- Drives an overhung pump impeller from a coupling. Datum: the impeller-end tip; distances run toward the drive.
- Impeller: its hub, threaded M30 × 2, ends at 30 mm. It turns anticlockwise seen from the tip, and the drive must tighten it. An M12 screw in the tip locks it.
- A 32 mm bore seal sleeve ends at 82 mm, clamped by the impeller.
- Ball bearings, 40 mm bore by 18 mm: from 137 to 155 mm, and from 258.3 to 276.3 mm. The second takes thrust both ways.
- 40 mm lip seals run at about 92, 126 and 288 mm.
- Coupling: 38.1 mm bore, from 304 to 400 mm, 3/8 inch key, 76.2 mm of usable keyway.
- Loads: 70 N m; 1.8 kN sideways, 30 mm ahead of the tip; 2,150 rpm.
- Oil, and water at the tip; 1,000 a year.

The slimmest section decides the steel. Behind the M30 × 2 nose thread is a 27 mm relief. There 70 N m gives 18 MPa of shear, and 1.8 kN on a 66 mm lever gives about 61 MPa of bending that reverses every turn. The 32 mm section at the sleeve's shoulder bends at 63 MPa, with less shear. Heat-treated 42CrMo4 has ample margin at both.

The thread is right-handed, so the drive screws the impeller up against the sleeve and the shoulder at 82 mm.

A 48 mm collar stands between the bearings and locates both. A snap ring groove behind the second bearing holds it against thrust the other way.

The shaft is turned from bar and its seats are ground. The bearing seats are 40.01 mm for a press fit. The lip seal tracks are 39.9 mm, so the bearings slide over them without scoring. The keyway is 9.53 mm wide and 4.8 mm deep at its flanks, with a round end. A centre hole in the drive end serves for grinding.

The part in CadQuery (millimetres):

```python
"""Shaft."""

import cadquery as cq
from math import cos, radians, sqrt

M12 = (12, 1.75, 10.2)  # d, pitch, drill
TAP_DEPTH = {M12: 25}  # blind holes
CHAMFER = 1
LEAD_IN = 2
REAR_Y = 215.9
FOOT_HOLES = [(side * 393.7 / 2, y) for side in (1, -1) for y in (-76.2, 152.4)]
SHIM_T, SHIMS = 0.5, 3
HOUSING_Y = REAR_Y + SHIMS * SHIM_T
SHAFT_END_Y = FOOT_HOLES[1][1] + 284.2 + SHIMS * SHIM_T
DRIVE_D = 38.1
DRIVE_TAPER = (300, 304)
KEYWAY_W = 9.53
KEYWAY_FLANK = 4.8
KEYWAY_L = 76.2
KEYWAY_FLOOR = sqrt(DRIVE_D ** 2 - KEYWAY_W ** 2) / 2 - KEYWAY_FLANK
SHAFT_L, NOSE_L, NOSE_RELIEF, NOSE_RELIEF_D, SLEEVE_STOP, INBOARD_STOP, COLLAR_D = 400, 32, 4.15, 27, 82, 155, 48
SHAFT_Y, CENTRE_D = SHAFT_END_Y - SHAFT_L, 7  # centre hole in the drive end
BEARING_W = 18
JOURNAL_D = 40.01
LOCATING_AT = 13
CLIP_D = 37.5
CLIP_W = 1.85
TRACK_D = 39.9
SLEEVE_ID = 32
SLEEVE_PLAY = 0.04
HOUSING_L = 92
OUTBOARD_STOP = HOUSING_Y + HOUSING_L - LOCATING_AT - SHAFT_Y
NOSE_D = 30


def tapped(thread):
    """A tapped hole up from the origin, drilled two pitches deeper."""
    d, pitch, drill = thread
    depth = TAP_DEPTH[thread]
    return (
        cq.Workplane("XY")
        .circle(d / 2).extrude(depth)
        .union(cq.Workplane("XY").circle(drill / 2).extrude(depth + 2 * pitch))
    )


nose, neck, seat, journal = NOSE_D / 2, NOSE_RELIEF_D / 2, (SLEEVE_ID - SLEEVE_PLAY) / 2, JOURNAL_D / 2
collar, clip, drive, groove = COLLAR_D / 2, CLIP_D / 2, DRIVE_D / 2, OUTBOARD_STOP + BEARING_W
track, inboard = TRACK_D / 2, INBOARD_STOP - BEARING_W

shaft = (
    cq.Workplane("XZ")
    .polyline([
        (0, 0), (nose - LEAD_IN, 0), (nose, LEAD_IN), (nose, NOSE_L), (neck, NOSE_L), (neck, NOSE_L + NOSE_RELIEF), (seat, NOSE_L + NOSE_RELIEF),
        (seat, SLEEVE_STOP), (track - CHAMFER, SLEEVE_STOP), (track, SLEEVE_STOP + LEAD_IN), (track, inboard - LEAD_IN), (journal, inboard),
        (journal, INBOARD_STOP), (collar, INBOARD_STOP), (collar, OUTBOARD_STOP), (journal, OUTBOARD_STOP), (journal, groove), (clip, groove),
        (clip, groove + CLIP_W), (track, groove + CLIP_W), (track, DRIVE_TAPER[0]), (drive, DRIVE_TAPER[1]), (drive, SHAFT_L - LEAD_IN), (drive - LEAD_IN, SHAFT_L),
        (CENTRE_D / 2, SHAFT_L), (0, SHAFT_L - CENTRE_D * cos(radians(30))),
    ])
    .close()
    .revolve(360, (0, 0, 0), (0, 1, 0))
)

keyway = (
    cq.Workplane("ZX", origin=(0, KEYWAY_FLOOR, SHAFT_L))
    .slot2D(2 * KEYWAY_L + KEYWAY_W, KEYWAY_W)
    .extrude(KEYWAY_W)
)

result = shaft.cut(keyway).cut(tapped(M12))
```
